Connect a micro servo to a tail flap.

- Both the servo's arm and the flap's horn are 1.2 mm thick and lie in one plane. Each has a 0.55 mm hole, and the holes are 41.6 mm apart with the flap centred.
- The arm turns 49 degrees each way, the flap 30. The link must turn freely in both holes.
- Worst force: 1.6 N, pushing or pulling, with the servo stalled at full throw.
- A small bush, 1.2 mm long, is glued on each end outside the hole to keep the link in, with 0.1 mm of play.
- Both ends go in from the same side, next to the servo.
- Indoor use; mass near the tail should be minimal. 20 a year.

With 0.55 mm holes at both ends, a single bent wire of 0.5 mm is link and pivot in one. Play is 0.05 mm at each hole.

Pushing is the hard case, as a thin wire buckles. Over 41.6 mm, spring steel of 0.5 mm holds π² x 190,000 x 0.00307 / 41.6² = 3.3 N, twice the 1.6 N of a stalled servo. The legs put the load 1.6 mm off the wire's centre line, so it bows in a stall, and spring temper brings it back straight.

Both legs point the same way, so the rod goes in with one sideways push. Each is 3.8 mm long from the wire's centre line. That covers the 0.8 mm bend, a small gap, the 1.2 mm arm, the play and the 1.2 mm bush, with 0.3 mm left over. The bend ends before the arm's face, so only straight wire turns in the hole.

CAD program (CadQuery, mm):

```python
"""Elevator pushrod."""

import cadquery as cq

FLAP_CHORD = 40
WIRE_D = 0.5
WIRE_BEND_R = 0.8
WIRE_LEG = 3.8
ELEVATOR_SERVO_Z = 81.6
length = ELEVATOR_SERVO_Z - FLAP_CHORD

path = (
    cq.Workplane("XZ")
    .moveTo(WIRE_LEG, 0)
    .lineTo(WIRE_BEND_R, 0)
    .tangentArcPoint((0, WIRE_BEND_R), relative=False)
    .lineTo(0, length - WIRE_BEND_R)
    .tangentArcPoint((WIRE_BEND_R, length), relative=False)
    .lineTo(WIRE_LEG, length)
)

wire = cq.Workplane("YZ", origin=(WIRE_LEG, 0, 0)).circle(WIRE_D / 2).sweep(path)

result = wire
```
